In a pool robot a small watertight servo stands in an open well above the pump. Design the cap that keeps it there.

Datum: the centre of the servo's body, at the level of the well's rim, in mm. The servo measures 30 × 14.5 and stands 18 above the rim. The rim is about 44.3 × 18.8 outside and 40.5 × 15 inside. Bosses for 3.5 mm screws lie level with it, 13.5 to each side across the servo's width. The servo's lead, 3.2 thick, leaves one short end 12 above the rim. It carries a moulded plug 22 across, so it can't be threaded through a hole.

The well takes the servo's torque. The pump can push the servo up with 40 N at most (8 kPa on a disc 80 across). The space is flooded, and water may enter. 30,000 a year.

Holding the servo down is the whole job, since the well takes its torque and the servo keeps out water by itself. The cap is a plain PP box, moulded with its opening downward.

Its inside is 18 mm high, exactly what the servo stands above the rim, so the roof stops the servo from rising but has no squeeze to clamp it. Moulding tolerances may leave a few tenths of a millimetre of play, which is harmless in a well 12 mm deep. The two screws carry 40 / 2 = 20 N each. They pass through ears 2.5 mm thick that lie on the well's bosses. The roof is 2 mm thick and the walls about as much. The cavity narrows to 14.9 mm at the top, which leaves about 0.2 mm beside the servo.

For the lead, one end wall has a slot that is open at the foot and 14 mm high. The cap goes down over the lead with the plug already on it. The slot tapers from 5.2 to 3.8 mm, so the mould's core can form it without a slide.

CAD program (CadQuery, mm):

```python
"""Servo cap."""

import cadquery as cq

WALL = 2.5
CLEAR = {4.2: 4.8, 3.5: 4.1, 2.9: 3.4}
SERVO = (30, 14.5, 30)
SERVO_WELL = 12
SERVO_SCREW = 13.5
SERVO_LEAD = 24


def lead_slot():
    """Open at its foot, so that the cap goes over the servo's lead."""
    top = SERVO_LEAD - SERVO_WELL + 2
    profile = (
        cq.Sketch()
        .polygon([(-2.6, 0), (2.6, 0), (1.9, top), (-1.9, top), (-2.6, 0)])
        .vertices(">Y")
        .fillet(1.5)
        .reset()
    )
    return (
        cq.Workplane("YZ", origin=(-SERVO[0] / 2, 0, 0))
        .placeSketch(profile)
        .extrude(-SERVO[0] / 2)
    )


high = SERVO[2] - SERVO_WELL

outside = cq.Sketch().rect(SERVO[0] + 14.6, SERVO[1] + 4.6).vertices().fillet(2).reset()
ears = (
    cq.Workplane("XY")
    .box(10, 2 * SERVO_SCREW + 8.4, WALL, centered=(True, True, False))
    .edges("|Z")
    .fillet(4)
)
cavity = cq.Workplane("XY").rect(SERVO[0] + 10.6, SERVO[1] + 1).extrude(high, taper=1)
screws = (
    cq.Workplane("XY")
    .pushPoints([(0, -SERVO_SCREW), (0, SERVO_SCREW)])
    .circle(CLEAR[3.5] / 2)
    .extrude(WALL)
)

cap = (
    cq.Workplane("XY")
    .placeSketch(outside)
    .extrude(high + 2, taper=1)
    .union(ears)
    .cut(cavity)
    .cut(screws)
    .cut(lead_slot())
)

result = cap
```
